This sleeve lines the middle socket of a gourd flute, where a bamboo pipe slides in and out for drying. From the socket's mouth as datum, a moulded collar surrounds it for 14 mm with a bore of 21.4 mm at its narrowest. Two slots in the collar, front and back, 3 mm wide and running from 8.3 mm up to its top, leave the sleeve open to the wind chest there. The pipe's tenon is 19.7 mm and may swell by 0.33 mm. It carries two O-rings of 1.5 mm cord in grooves of 17.9 mm diameter, centred 4 and 18 mm up, which want about 20% squeeze. A 21.3 mm ferrule on the pipe stops against the sleeve's lower end. The pipe's reed tongue starts 28.3 mm up and needs free air. Condensate collects on the chest's floor, 8 mm up, and must run out when the pipe is drawn, yet no wind may escape in play. 12,000 are needed a year.

O-rings need a smooth, parallel bore that damp does not change, so I saw this from brass tube, 21.3 mm outside with a 0.5 mm wall. The 20.3 mm bore leaves a 1.2 mm gland for the 1.5 mm cord, which is 20% squeeze, and 0.6 mm of play round the tenon.

At 28 mm it stops just short of the tongue, and the tenon can rock no more than 0.6/28, about 1.2°.

A chamfer in the mouth, 0.25 mm deep and 0.7 mm long, leads the rings in and leaves half the wall as a stop for the ferrule. Two 2 mm drain holes, front and back, are centred 9.3 mm up, so their lower edge is just above the floor. They lie between the rings, and the lower ring keeps the wind in. The upper ring crosses them whenever the pipe is drawn or put back, so tumbling must clear their burrs.

The model, in OpenSCAD:

```openscad
// Melody liner.

$fn = 96;

MAIN_TUBE = 21.3;
TUBE_WALL = 0.5;
LINER_H = 28;
LINER_LEAD = 0.25;
LINER_LEAD_L = 0.7;
DRAIN_Z = 9.3;
DRAIN_D = 2;

// A chamfer in the mouth leads the O-rings in.
module socket_liner(d) {
    outer = d / 2;
    inner = outer - TUBE_WALL;
    rotate_extrude()
        polygon([
            [inner + LINER_LEAD, 0],
            [outer, 0],
            [outer, LINER_H],
            [inner, LINER_H],
            [inner, LINER_LEAD_L],
        ]);
}

module drain() {
    translate([0, 0, DRAIN_Z])
        rotate([90, 0, 0])
            cylinder(d = DRAIN_D, h = 2 * MAIN_TUBE, center = true);
}

difference() {
    socket_liner(MAIN_TUBE);
    drain();
}
```
